At the tip end of each fork a push rod drives the arm that carries the load roller. Design the rod's end fitting. Datum: the centre of its pin, with the rod running away toward −x.

The pin is 20 mm and runs in a bush, 23 mm outside and 25 mm long. The fitting works between two ears 26.8 mm apart. The rod is a 25.4 mm square steel tube whose end face lies at x = −70.

The arm's hub, 33 mm in diameter, has its centre 33 mm from the pin. With the forks down it lies below the pin, 6° ahead of square to the rod. As they rise it swings toward the rod, to 54° past square, and must not touch. The push is 22 kN along x at every lift. The fork's top plate is close above, so stay below y = 15. 800 a year.

The hub swings into the space a straight rod end would fill, so the fitting needs a throat, and the throat decides the material.

I mill it from 42CrMo4 flat bar, bought quenched and tempered to 30 HRC. It is 25.4 mm thick, leaving 0.7 mm on each side between the ears, and 28 mm high, with a 14 mm radius round the pin. The throat is an arc about the pin's centre, 35.5 mm wide, which clears the hub by 1.25 mm all along its swing.

At its narrowest 15.7 mm of height remain, centred 6.2 mm above the push. That gives 55 MPa of compression and 130 MPa of bending, about 185 MPa together. Plain structural steel would leave much less in hand under repeated lifts.

The 23 mm bore holds the bush by a press fit and has a lead-in on one side. The 28 mm height leaves a ledge of 1.3 mm above and below the tube for the weld, which is made hot.

The model, in build123d:

```python
"""Rod head. Of quenched and tempered bar; its throat carries 185 MPa. The pin's axis is z; one side lies on z = 0, so the pin's centre is at z = 12.7."""

import math
from build123d import *

asin = lambda ratio: math.degrees(math.asin(ratio))
Z = Vector(0, 0, 1)
T25 = 25.4
LEAD_IN = 0.6  # chamfer at the mouth of a seat
LIFT, RAISED = 110, 75
FACE_Y = 405
FORK_H = 53
FORK_TOP = 80 + RAISED
FORK_BOTTOM = FORK_TOP - FORK_H
ARM, ARM_LEVER, ARM_PIVOT = 120, 33, (FACE_Y + 758, FORK_BOTTOM)
ROLLER_D = 80
ARM_SWING = [asin((ARM_PIVOT[1] - RAISED + lift - ROLLER_D / 2) / ARM) for lift in (0, LIFT)]
ROD_HEAD_L = 70
ROD_BUSH_D = 23
ROD_END_R = 14
ARM_HUB_D = 33


def at(point, way=Z, x_dir=None):
    """A place whose z axis points along way."""
    return Plane(point, x_dir=x_dir, z_dir=way).location


def rod(point, way, d, length, mode=Mode.ADD):
    with Locations(at(point, way)):
        Cylinder(d / 2, length, align=(Align.CENTER, Align.CENTER, Align.MIN), mode=mode)


def hole(point, way, d, depth):
    rod(point, way, d, depth, Mode.SUBTRACT)


def lead_in(point, way, d, size=LEAD_IN):
    """The chamfer at the mouth of a bore."""
    with Locations(at(point, way)):
        Cone(d / 2 + size, d / 2, size, align=(Align.CENTER, Align.CENTER, Align.MIN), mode=Mode.SUBTRACT)


def head_outline():
    """The throat clears the roller arm's hub on its way to full lift."""
    with BuildSketch() as flat:
        Rectangle(ROD_HEAD_L, 2 * ROD_END_R, align=(Align.MAX, Align.CENTER))
        Circle(ROD_END_R)
        SlotArc(Edge.make_circle(ARM_LEVER, start_angle=270 - ARM_SWING[1], end_angle=270), ARM_HUB_D + 2.5, mode=Mode.SUBTRACT)
    return flat.face()


with BuildPart() as head:
    extrude(head_outline(), T25)
    hole((0, 0, 0), Z, ROD_BUSH_D, T25)
    lead_in((0, 0, T25), -Z, ROD_BUSH_D)

result = head.part
```
